On top of a steel beam 200 mm wide, a plastic drag chain rolls out and back with a moving carriage. It needs a bed that keeps it from wandering sideways. The bed is 2,520 mm long and is made of two identical pieces end to end; design that piece. The chain is 160 mm wide and 50 mm high. Its side plates run 2.5 mm above the bed and its cross bars 5.5 mm above it. The chain's fixed end is held to the beam through the bed by two M5 screws, 100 mm from the bed's left end and 60 mm each side of the centreline. Cables and fitters' hands pass over the rims. The yearly need is 80.

A shallow channel does the job: a flat floor with a lip each side. It is 2 mm DC01 sheet, laser-cut, bent and powder-coated.

The outside width is 176 mm, so 172 mm is free inside and the chain has 6 mm a side. The lips are 22 mm high, under half the chain's height, which is enough to guide it. Each piece is 1,259 mm long, which leaves a 2 mm joint in the middle of the bed.

Three 6.6 mm holes lie on the centreline, 500 mm apart, for M6 button screws. Their heads are 3.3 mm high and pass under the cross bars at 5.5 mm; near the edges the side plates would strike them. Both pieces carry the two 5.5 mm holes for the chain's fixed end, though only the left one uses them, so there is one part to stock. The lips' top edges are broken by 0.4 mm for cables and hands.

The model, in build123d:

```python
"""Chain trough. x = 0 is the middle of the piece, 629.5 from either end, and z = 0 its underside.

X_CHAIN_X, TROUGH_MID and TROUGH_X count from the beam's middle, where the bed's left end lies at x = -1570.
"""

from build123d import *

UP = (0, 0, 1)
RIGHT = (1, 0, 0)
BACK = (0, 1, 0)
CUT = Mode.SUBTRACT
CLEAR = {4: 4.5, 5: 5.5, 6: 6.6, 8: 9, 10: 11, 12: 13.5, 16: 18, 20: 22}
SHEET_R = 2
EDGE_BREAK = 0.4  # on cut edges that a hand or a cable meets
LINK_PITCH = 100
X_CHAIN_W = 160
X_CHAIN_X = -1520
TROUGH, TROUGH_L, TROUGH_MID, TROUGH_GAP, TROUGH_HOLES = (176, 22, 2), 1259, -310, 2, (-500, 0, 500)  # two sections end to end
TROUGH_X = [TROUGH_MID + side * (TROUGH_L + TROUGH_GAP) / 2 for side in (-1, 1)]
CHAIN_SCREW = 5
CHAIN_SCREW_IN = 20


def at(x=0, y=0, z=0, way=UP, across=None):
    """A place whose z axis points along way and whose x axis points along across."""
    return Plane((x, y, z), across or (BACK if way[0] else RIGHT), way).location


def both(size):
    return (-size / 2, size / 2)


def on(place, points, z=0):
    return [place * Pos(u, v, z) for u, v in points]


def bosses(d, length, places, mode=Mode.ADD):
    with Locations(*places):
        Cylinder(d / 2, length, align=(Align.CENTER, Align.CENTER, Align.MIN), mode=mode)


def holes(d, depth, places):
    bosses(d, depth, [p * Pos(0, 0, -depth) for p in places], CUT)


def folded(line, t, r=None):
    """The section of a bent sheet whose metal lies to the left of the line."""
    r = r or max(t, SHEET_R)
    near = [Vector(p) for p in line]
    normals = [Vector(a.Y - b.Y, b.X - a.X).normalized() for a, b in zip(near, near[1:])]
    pairs = list(zip([normals[0], *normals], [*normals, normals[-1]]))
    far = [p + (m + n) * (t / (1 + m.dot(n))) for p, (m, n) in zip(near, pairs)]
    with BuildSketch() as sketch:
        Polygon(*near, *far[::-1], align=None)
        for p, q, (m, n) in list(zip(near, far, pairs))[1:-1]:
            outer, inner = (p, q) if m.cross(n).Z > 0 else (q, p)
            fillet(sketch.vertices().sort_by_distance(inner)[0], r)
            fillet(sketch.vertices().sort_by_distance(outer)[0], r + t)
    return sketch.sketch


def chain_screws(width):
    return [(LINK_PITCH / 2, y) for y in both(width - 2 * CHAIN_SCREW_IN)]


w, lip, t = TROUGH
with BuildPart() as part:
    extrude(Plane.YZ * folded([(-w / 2, lip), (-w / 2, 0), (w / 2, 0), (w / 2, lip)], t), TROUGH_L / 2, both=True)
    chamfer(part.edges().filter_by(Axis.X).group_by(Axis.Z)[-1], EDGE_BREAK)
    holes(CLEAR[6], t, [at(x, 0, t) for x in TROUGH_HOLES])
    holes(CLEAR[CHAIN_SCREW], t, on(at(X_CHAIN_X - TROUGH_X[0], 0, t), chain_screws(X_CHAIN_W)))

result = part.part
```
